- The hidden bone in a serving robot's right arm: it carries one side of the tray from the shoulder.
- Datum: the middle of its shoulder end. −x is outward, −y forward, z up.
- Shoulder: a 6 mm steel flange, square to x, from x = −3 to −9, is welded on; its bore is cut to suit.
- Arm cover: its centreline runs from (−96, 0, 0) down 278 mm, leaning 7° outward, then 200 mm forward. At least 69 mm is clear inside. The hand beyond turns 40° inward.
- Tray frame: its underside is at z = −244, with vertical M5 screws at (−14.1, −336.8) and (5.2, −359.8).
- Worst load: an estimated 190 N down, 430 mm ahead of the datum, near x = 0, from a push on one tray corner. The robot tips at that push.
- Kitchen damp; wiped down.
- 150 a year.

The path is given by the arm that hides it: out, down, forward, then 40° inward through the hand. One bent tube follows all of it without a joint, and round tube takes the twist at the shoulder as well as the bending below.

At the upper arm, 190 N at 430 mm gives 82 N m, and the sideways offset of about 0.12 m adds 23 N m across it, 85 in all. Steel tube of 20 × 1.5 mm has a section modulus of 375 mm³, so it sees 227 MPa against 235 for S235. That leaves almost no margin and is to be tested, but the robot tips before the load can grow.

All bends share a 40 mm radius, twice the diameter, so one bending tool does them all. The forward legs lie at z = −254, which puts their top right under the tray frame. Two vertical 8.1 mm holes there take welded-in sleeves for the M5 screws. The tube runs on 38 mm past the second hole.

The model, in FreeCAD:

```python
"""Right arm tube."""

import math
import FreeCAD as App
import Part
from FreeCAD import Vector

SHOULDER_X = 269
SHOULDER_Z = 1188
ARM_SPLAY = 7
TUBE_WALL = 1.5
CRUSH_HOLE = 8.1
FLANGE_X = 170
FLANGE_T = 6
ARM_PILOT = 3
ARM_TUBE_D, ARM_TUBE_R, ARM_TUBE_DROP, ARM_TUBE_REACH, ARM_TUBE_TURN, ARM_TUBE_END = 20, 40, 256, 202, 40, 244
ARM_TUBE_BOLTS = (176, 206)  # from the last corner


def bore_along(point, d, depth=12):
    """A cutter for a hole through a shell."""
    return Part.makeCylinder(d / 2, depth, point - Vector(0, 0, depth / 2))


def arm_place(side):
    """Where the left (1) or right (-1) arm's shells lie."""
    turn = App.Rotation(Vector(0, 1, 0), -side * ARM_SPLAY) * App.Rotation(Vector(0, 0, 1), -90)
    return App.Placement(Vector(side * SHOULDER_X, 0, SHOULDER_Z), turn)


def tube_way(side):
    turn = math.radians(ARM_TUBE_TURN)
    return Vector(-side * math.sin(turn), -math.cos(turn), 0)


def tube_end(side, run):
    """A point on the last leg of an arm tube."""
    return arm_place(side).multVec(Vector(ARM_TUBE_REACH, 0, -ARM_TUBE_DROP)) + tube_way(side) * run


def tube_corners(side):
    return [Vector(side * (FLANGE_X + FLANGE_T - ARM_PILOT), 0, SHOULDER_Z), arm_place(side).Base,
            arm_place(side).multVec(Vector(0, 0, -ARM_TUBE_DROP)), tube_end(side, 0), tube_end(side, ARM_TUBE_END)]


def fillet_polyline(points, radius):
    """A wire through the points, with its inner corners rounded."""
    edges = []
    start = points[0]
    for before, corner, after in zip(points, points[1:], points[2:]):
        back = (before - corner).normalize()
        ahead = (after - corner).normalize()
        half = (math.pi - back.getAngle(ahead)) / 2
        reach = radius * math.tan(half)
        inward = (back + ahead).normalize()
        arc_start = corner + back * reach
        arc_middle = corner + inward * (radius / math.cos(half) - radius)
        arc_end = corner + ahead * reach
        edges.append(Part.LineSegment(start, arc_start).toShape())
        edges.append(Part.Arc(arc_start, arc_middle, arc_end).toShape())
        start = arc_end
    edges.append(Part.LineSegment(start, points[-1]).toShape())
    return Part.Wire(edges)


def sweep_circle(path, radius):
    """A solid round bar along a path that leaves the origin along x."""
    profile = Part.Wire([Part.Circle(Vector(0, 0, 0), Vector(1, 0, 0), radius).toShape()])
    return path.makePipeShell([profile], True, False)


side = -1

corners = [corner - tube_corners(side)[0] for corner in tube_corners(side)]
path = fillet_polyline(corners, ARM_TUBE_R)
tube = sweep_circle(path, ARM_TUBE_D / 2).cut(sweep_circle(path, ARM_TUBE_D / 2 - TUBE_WALL))
for run in ARM_TUBE_BOLTS:
    tube = tube.cut(bore_along(tube_end(side, run) - tube_corners(side)[0], CRUSH_HOLE, 30))

result = tube
Part.show(result)
```
